Two cameras hang in a tilting drum under a UAV. The drum's port shell keeps out rain and dust, and carries the day camera's window.

Origin at the turret's centre, y along the tilt axis to port, z up, with the cameras looking down:

- Room to turn: a bridge 177 mm from the axis, with leads under it down to 172 mm, and a fork arm at y = 100.
- The starboard shell mirrors this one. A foam strip, 4.5 mm thick, fills the seam and needs squeezing by a third.
- A metal frame ends at y = 90. It has four M4 threads on a 58 mm radius, at 45° to x and z; short spacers fill any gap.
- The tilt shaft's flange, 48 mm across, passes through the side. A rubber sleeve, 1 mm thick when squeezed, seals the ring round it; sealant closes the screw holes.
- The lens is 48 mm across, on y = 36, and ends at z = −136. Its glass, 60 mm across and 3 mm thick, sits inside.
- Wind at 150 km/h, sun, rain. 12 a year.

A shell that turns in a tight fork is best a slice of a ball. I vacuum-form it from PC-ABS with a 3 mm wall, which suits twelve a year, and pull it off the tool along the tilt axis.

That pull needs draft. The ball's radius is 169.5 mm and its centre lies 8 mm past the seam, so the rim leans about 3°. It clears the bridge by nearly 8 mm, and the leads under it by about 2.5 mm. The side is flat at y = 97, 3 mm from the fork arm.

The window needs a flat too. It lies 150 mm below the centre and also leans 3° for draft. A 50 mm hole leaves the glass a 5 mm rim for its bond.

The rim ends 1.5 mm from the middle, so two halves squeeze the strip from 4.5 to 3 mm. The side has a 50 mm hole for the shaft's flange and its sleeve, and four 4.5 mm screw holes. The screws must have button heads: these stand 2.2 mm proud and pass the fork arm with 0.8 mm to spare, where a 4 mm cap head would jam. For the same reason the formed side may be no thicker than 3.5 mm under them.

The model, in CadQuery:

```python
"""Port drum half."""

import math
import cadquery as cq

CLEAR = {3: 3.4, 4: 4.5, 5: 5.5, 6: 6.6, 8: 9, 10: 11, 12: 13}
DRAFT = 3
TURRET_R = 170
WINDOW_DROP = 150
DRUM_Y = 97
DRUM_WALL = 3
DRUM_SEAM = 3
WINDOW_Y = 36
WINDOW_D = 50
CRADLE_Y = 84
STUB_FLANGE = 48
DRUM_BOLT_R = 58

WINDOW_FLAT = cq.Plane(
    origin=(0, 0, -WINDOW_DROP),
    xDir=(1, 0, 0),
    normal=(0, -math.sin(math.radians(DRAFT)), math.cos(math.radians(DRAFT))),
)  # z points into the drum


def drum_body(grow):
    """A slice of the ball, with the flat that holds the windows; its centre lies past the parting, for draft."""
    below_top = cq.Workplane("XZ", origin=(0, DRUM_Y + grow, 0)).rect(400, 400).extrude(400)
    inside_flat = cq.Workplane(WINDOW_FLAT).workplane(offset=-grow).rect(400, 400).extrude(400)
    return (
        cq.Workplane("XZ", origin=(0, -8, 0))
        .sphere(TURRET_R - 0.5 + grow)
        .intersect(below_top)
        .intersect(inside_flat)
        .faces("%PLANE")
        .edges()
        .fillet(6 + grow)
    )


# One wall of the body, within the box to which it is trimmed
trim = cq.Workplane("XY").box(400, 200 - DRUM_SEAM / 2, 400, centered=(True, False, True)).translate((0, DRUM_SEAM / 2, 0))
part = drum_body(0).intersect(trim).cut(drum_body(-DRUM_WALL))

cradle = cq.Workplane("XZ", origin=(0, CRADLE_Y, 0))
bolts = cradle.polarArray(DRUM_BOLT_R, 45, 360, 4).circle(CLEAR[4] / 2).extrude(-20)
stub = cq.Workplane("XZ", origin=(0, CRADLE_Y, 0)).circle((STUB_FLANGE + 2) / 2).extrude(-20)
window = cq.Workplane(WINDOW_FLAT).center(0, WINDOW_Y).circle(WINDOW_D / 2).extrude(6, both=True)

result = part.cut(bolts).cut(stub).cut(window)
```
